A weld probe hangs in a gimbal ring under a sprung slide. The fork joins the two: rods above, ring between its arms. 12 a year, in sea water.

Origin: the gimbal's centre, y to the rear, z up.
- Ring: sides at x = ±18.5. It pitches 15 degrees each way on two 4 mm shoulder screws along x, whose shoulders are 6 long. Behind, a screw head on the ring sweeps a radius of 33.2. A 2 mm pin at y = -7, on one side, limits the pitch.
- Rods: two of 8 mm at x = ±25, y = 24, with M4 threads in their ends.
- Slide: a 4 mm stop pin at (-25, 10) and a sensor rod with an M3 thread at (25, 10), both pointing up.

The ring goes in from the front. Springs push down with up to 19 N, and a snag can pull at the probe with about 50 N.

Because the ring enters from the front, the fork is a U that opens forward. I mill it from 8 mm 6061 plate: the whole outline is one flat profile, and all loads are small.

The arms stand at x = 19.4, which leaves 0.9 beside the ring, and are 5 thick. With that gap the 6 mm shoulders have 0.1 of end play. A 50 N side pull on one arm, 7 mm ahead of the wide part, bends it with 350 / (8 x 5² / 6) = 11 MPa. The rear bar begins at y = 34.5, so the ring's screw head passes with 1.3 to spare.

Behind the pivots the fork widens to 62 mm to take the rods. Each rod stands in a seat 4 deep, which keeps it square, and a countersunk M4 screw pulls it down from below, where a head would otherwise stick out toward the steel. Reamed holes take the two stop pins, and an M3 thread the sensor's rod.

CAD program (build123d, mm):

```python
"""Probe fork."""

from functools import cache
from math import radians, tan
from build123d import *

X = Vector(1, 0, 0)
Z = Vector(0, 0, 1)
CUT = Mode.SUBTRACT
PITCH = {2: 0.4, 2.5: 0.45, 3: 0.5, 4: 0.7, 5: 0.8, 6: 1, 8: 1.25, 11.11: 1.27, 24: 1.5}
CLEARANCE = {2: 2.4, 2.5: 2.9, 3: 3.4, 4: 4.5, 5: 5.5, 6: 6.6}
COUNTERBORE = {2: 4.4, 2.5: 5, 3: 6, 4: 8, 5: 9.5, 6: 11}
LEAD_IN = 0.5
HOLDER_X = (18, 32)
ROD_X = sum(HOLDER_X) / 2
ROD_Y = -31
ROD_SEAT = 4
STOP_SEAT = 5
SENSOR_Y = -45
GIMBAL_Y = -55
GIMBAL_T = 8
GIMBAL_WALL = 5
STOP_PIN_Y = -7
PROBE_Y = 24
RING_Y, RING_OUTSIDE = PROBE_Y + 0.7, 18.5  # the ring has 0.3 of room under each head of the probe's pivots
FORK_X = RING_OUTSIDE + 0.9


def at_z(z, points):
    return [(x, y, z) for x, y in points]


def mirrored(points):
    return [(s * x, y) for s in (-1, 1) for x, y in points]


def shape(*corners):
    """A flat face from corners (x, y), or (x, y, radius) where they are rounded."""
    face = Face(Wire.make_polygon([c[:2] for c in corners]))
    for x, y, r in (c for c in corners if len(c) > 2 and c[2]):
        face = face.fillet_2d(r, [face.vertices().sort_by_distance((x, y, 0))[0]])
    return face if face.normal_at().Z > 0 else -face


def hole_body(d, depth, kind, through, head, sink):
    """The room of one hole, along +z from its mouth."""
    r, top = d / 2, head[1] if head else 0
    outline = [(0, 0)] + ([(head[0] / 2, 0), (head[0] / 2, top)] if head else [])
    mouth = sink / 2 if sink else r + LEAD_IN if kind == "seat" else r
    outline += [(mouth, top), (r, top + mouth - r)] if mouth > r else [(r, top)]
    outline.append((r, depth))
    if not through and kind in ("tap", "ream"):
        r, depth = (r - PITCH[d] / 2, depth + 1.6 * PITCH[d]) if kind == "tap" else (r - 0.1, depth + 0.6)
        outline += [(r, outline[-1][1]), (r, depth)]
    outline.append((0, depth if through or kind in ("seat", "flat") else depth + r * tan(radians(20))))
    return Solid.revolve(Plane.XZ * shape(*outline), 360, Axis.Z)


def hole(points, way, d, depth, kind="drill", through=False, head=None, sink=0):
    """Holes from these points into the piece. kind: drill, flat (flat-bottomed), tap, ream or seat (bored, with a lead-in)."""
    room = hole_body(d, depth, kind, through, head, sink)
    add([Plane(p, z_dir=way) * room for p in points], mode=CUT, clean=False)


def clear(m, points, way, depth, sunk=False, bore=0):
    """Clearance holes for a screw: plain, countersunk, or counterbored so deep."""
    hole(points, way, CLEARANCE[m], depth, through=True, head=(COUNTERBORE[m], bore) if bore else None, sink=2.24 * m if sunk else 0)


def tapped(m, points, way, depth, through=False):
    hole(points, way, m, depth, "tap", through)


def reamed(d, points, way, depth, through=False, both=False):
    """Reamed holes with a lead-in at their mouth, or at both ends."""
    hole(points, way, d, depth, "ream", through, sink=d + 0.6)
    if both:
        hole([Vector(p) + way * depth for p in points], -way, d - 0.2, 1, through=True, sink=d + 0.6)


@cache
def make_probe_fork():
    """The origin is the gimbal's centre"""
    rods, lugs, outside, wide, back = ROD_Y - GIMBAL_Y, SENSOR_Y - GIMBAL_Y, FORK_X + GIMBAL_WALL, ROD_X + 6, RING_Y + GIMBAL_WALL + 4.8
    half = [(FORK_X, back, 3.5), (FORK_X, -11, 1), (outside, -11, 1), (outside, 5, 1.8), (wide, 7, 1), (wide, back + 6, 10)]
    with BuildPart() as fork:
        with BuildSketch():
            add(shape(*half, *[(-x, y, r) for x, y, r in half[::-1]]))
        extrude(amount=GIMBAL_T / 2, both=True)
        hole(at_z(GIMBAL_T / 2, mirrored([(ROD_X, rods)])), -Z, 8, ROD_SEAT, "seat")
        clear(4, at_z(-GIMBAL_T / 2, mirrored([(ROD_X, rods)])), Z, GIMBAL_T - ROD_SEAT, sunk=True)
        reamed(4, [(-ROD_X, lugs, GIMBAL_T / 2)], -Z, STOP_SEAT)  # for the pin that ends the slide's travel
        tapped(3, [(ROD_X, lugs, GIMBAL_T / 2)], -Z, GIMBAL_T, through=True)
        for s in (-1, 1):
            reamed(4, [(s * outside, 0, 0)], -s * X, GIMBAL_WALL, through=True)
        reamed(2, [(outside, STOP_PIN_Y, 0)], -X, GIMBAL_WALL, through=True)
    return fork.part


result = make_probe_fork()
```
